- Keeps fingers and tools off three terminals that stay live at 600 V while the switch is off.
- The terminals sit in a moulded tray, 81 x 142 mm outside and 25 mm deep, with partitions every 46 mm up to the rim.
- Stud ends reach 23.4 mm above the tray's floor.
- From the tray's datum, it spans -36 to 45 across and ±71 along. Pilot holes for 4.2 mm tapping screws are at (39, -23) and (-30, 23).
- The tray moves 30 mm; a shaft passes 38 mm above the rim at the nearest.
- Indoors, beside warm copper. 1,500 a year.
- To be removed with a screwdriver for service.

The studs end 1.6 mm below the rim, so the cover must insulate and must not sag onto them. A flat sheet is enough, because the rim and the partitions hold it up every 46 mm.

I take flame-retardant polycarbonate, 1.5 mm thick: it is tough when a tool is dropped on it. The outline is the tray's own rectangle, 81 x 142 mm, with two 4.6 mm holes for the screws. With no bends or ribs, it can be cut on a steel-rule die, the cheapest tool for 1,500 a year.

The part in FreeCAD (millimetres):

```python
"""Stab guard. Covers the stab terminals, which stay live in OFF."""

import FreeCAD as App
import Part
from FreeCAD import Vector

SHEET = 1.5
STAB_PITCH = 46
GUARD = (-36, 45, -71, 71)
GUARD_SCREWS = [(39, -STAB_PITCH / 2), (-30, STAB_PITCH / 2)]


def patch(x0, x1, y0, y1):
    return Part.makeBox(x1 - x0, y1 - y0, SHEET, Vector(x0, y0, 0))


def holes(diameter, *centres):
    return [Part.makeCylinder(diameter / 2, SHEET + 2, Vector(x, y, -1)) for x, y in centres]


guard = patch(*GUARD).cut(holes(4.6, *GUARD_SCREWS))

result = guard
Part.show(result)
```
